An operator raises or lowers a hoist by sliding a sprung grip a few millimetres. This part houses the grip's collar and spring inside the handle's head. Heights are from its lower face, on the head's floor.
- A 45 mm boss on the floor enters it by 4 mm.
- Above the boss: a washer, a spring 42 mm across and a second washer, each washer 45 × 2 mm. The upper washer must stop at 26 mm.
- The grip's 40 mm collar reaches from 26 to 35 mm at neutral and moves 4 mm each way; a lid above stops it at 39 mm.
- At mid-height the collar carries a 3 mm pin at the front, which must keep it from turning, and a 5 mm magnet at the rear. Both reach 26 mm from the axis and go in from above.
- Hall sensors behind read the magnet; their board is 31 mm from the axis.
- Four M4 screws pass through on a 53 mm circle, at 45° to the front.
- Spring force: 7 to 13 N. 100 a year.

The magnet moves in a slot of this part's wall, where steel would draw off its field, so steel is out. I turn it from 6061-T6, which does not disturb the field and gives the collar a smooth bore.

The outside is 60 mm, 1 mm clear of the sensor board, and the height is 39 mm, so the lid lands at the collar's upper stop. The lower bore is 45.4 mm, for boss and washers. At 26 mm it steps in to 40.6 mm. That shoulder stops the upper washer, while the collar passes with 0.6 mm of play.

Two slots are cut from the top, 15.5 mm deep, so pin and magnet drop in with the grip. The front one is 3.2 mm wide and holds the 3 mm pin against turning. The rear one is 6 mm wide, so the magnet never touches.

The screw holes are 4.5 mm. They leave little more than 1 mm of wall on either side, which is enough for a part that is only clamped along its length.

The model, in build123d:

```python
"""Grip guide. Slotted for the grip's pin and magnet. Its lower face lies at z = 93, and its front faces -y."""

import math
from build123d import *

SHELL_FLOOR_Z = 93
GRIP_STROKE = 4
GRIP_COLLAR_D = 40
GRIP_COLLAR_Z = 119
GRIP_COLLAR_H = 9
GRIP_GUIDE_D = 60
GRIP_PCD = 53
GRIP_SLOTS = (3.2, 6)
GRIP_SLOT_DEEP = 15.5
SPRING_ROOM_D = 45.4
GRIP_CAP_Z = GRIP_COLLAR_Z + GRIP_COLLAR_H + GRIP_STROKE
CLEAR = {3: 3.4, 4: 4.5, 5: 5.5, 6: 6.6, 8: 9, 10: 11, 12: 13.5, 16: 18}
DOWN = (Align.CENTER, Align.CENTER, Align.MAX)
SIDES = (-1, 1)


def outline(points, plane=Plane.XY, radius=0):
    """A closed sketch through the points, its corners rounded."""
    with BuildSketch(plane) as sketch:
        Polygon(*points, align=None)
        if radius:
            fillet(sketch.vertices(), radius)
    return sketch.sketch


def half_section(*corners):
    """The section of a turned piece from (diameter, z) or (diameter, z, chamfer)."""
    spots, points = [Vector(c[0] / 2, c[1]) for c in corners], []
    for k, corner in enumerate(corners):
        beside = (spots[k - 1], spots[(k + 1) % len(spots)])
        points += [spots[k] + (other - spots[k]).normalized() * corner[2] for other in beside] if len(corner) > 2 else [spots[k]]
    return outline(points, Plane.XZ)


def polar(diameter, angles):
    return [(diameter / 2 * math.cos(math.radians(a)), diameter / 2 * math.sin(math.radians(a))) for a in angles]


def drilled(diameter, depth):
    """A hole into the face under each current location."""
    Cylinder(diameter / 2, depth, align=DOWN, mode=Mode.SUBTRACT)


DIAGONAL = (45, 135, 225, 315)
GRIP_SCREWS = polar(GRIP_PCD, DIAGONAL)


def grip_guide_blank():
    collar = GRIP_COLLAR_D + 0.6
    with BuildPart() as blank:
        revolve(half_section((SPRING_ROOM_D, SHELL_FLOOR_Z, 0.5), (GRIP_GUIDE_D, SHELL_FLOOR_Z, 0.5), (GRIP_GUIDE_D, GRIP_CAP_Z, 0.5), (collar, GRIP_CAP_Z, 0.5),
                             (collar, GRIP_COLLAR_Z), (SPRING_ROOM_D, GRIP_COLLAR_Z)), Axis.Z)
    return blank.part


with BuildPart() as guide:
    add(grip_guide_blank())
    with Locations(*[(x, y, GRIP_CAP_Z) for x, y in GRIP_SCREWS]):
        drilled(CLEAR[4], GRIP_CAP_Z - SHELL_FLOOR_Z)
    for s, width in zip(SIDES, GRIP_SLOTS):
        with Locations((0, s * GRIP_GUIDE_D / 2, GRIP_CAP_Z)):
            Box(width, GRIP_GUIDE_D / 2, GRIP_SLOT_DEEP, align=DOWN, mode=Mode.SUBTRACT)

result = guide.part
```
